The side walls of our switch box are only 1.5 mm thick, and each has a carrying handle outside. Please design what goes behind the wall to spread the handle's load.

From the handle's middle, its two M6 screws stand at ±47 mm on a level line, in 6.6 mm holes in the wall. Their heads, 12 mm across, are inside. The handle's feet are 17 mm wide across that line. A fitter pulls up with as much as 300 N, about 30 mm outside the wall.

Room inside is limited. A partition crosses behind the handle, with a notch 39 mm high and 4 mm deep at the wall, centred on the screws' line. A shelf's flange begins 66 mm from the handle's middle. The box is painted before the handles are fitted. Two per box, 4,000 a year.

The upward pull tips the handle on its feet, and each screw has to hold 150 x 30 / 8.5 = 530 N. A bare head would press that into 1.5 mm sheet over a circle 12 mm across.

A flat plate under both heads is enough. At 120 x 36 mm it reaches 18 mm above and below the screws, three times as far as a head does, and it ties the two screws together. It passes the partition's notch with 1.5 mm to spare above and below, and ends 6 mm short of the shelf.

I cut it by laser from 2 mm galvanised DX51D. It goes in after painting, so sheet that is already zinc-coated saves a finishing step. The corners are rounded to 3 mm.

The holes are 7.5 mm, wider than the wall's 6.6 mm. The wall alone then places the handle, and the 12 mm heads still cover the holes.

CAD program (OpenSCAD, mm):

```openscad
// Handle plate. Spreads a side handle's load over the wall

$fn = 96;

PLATE = 2;
WIDE_HOLE = 7.5;  // for M6; wider than the wall's 6.6, which places the handle
HANDLE_PITCH = 94;
HANDLE_FEET = [for (x = [-HANDLE_PITCH / 2, HANDLE_PITCH / 2]) [x, 0]];
HANDLE_PLATE = [120, 36];  // backs a side handle
CORNER = 3;
eps = 0.01;

module rounded_rectangle(size, r) {
    offset(r) square([size[0] - 2 * r, size[1] - 2 * r], center = true);
}

module holes(points, d, h) {
    for (p = points)
        translate([p[0], p[1], -eps]) cylinder(d = d, h = h + 2 * eps);
}

difference() {
    linear_extrude(PLATE) rounded_rectangle(HANDLE_PLATE, CORNER);
    holes(HANDLE_FEET, WIDE_HOLE, PLATE);
}
```
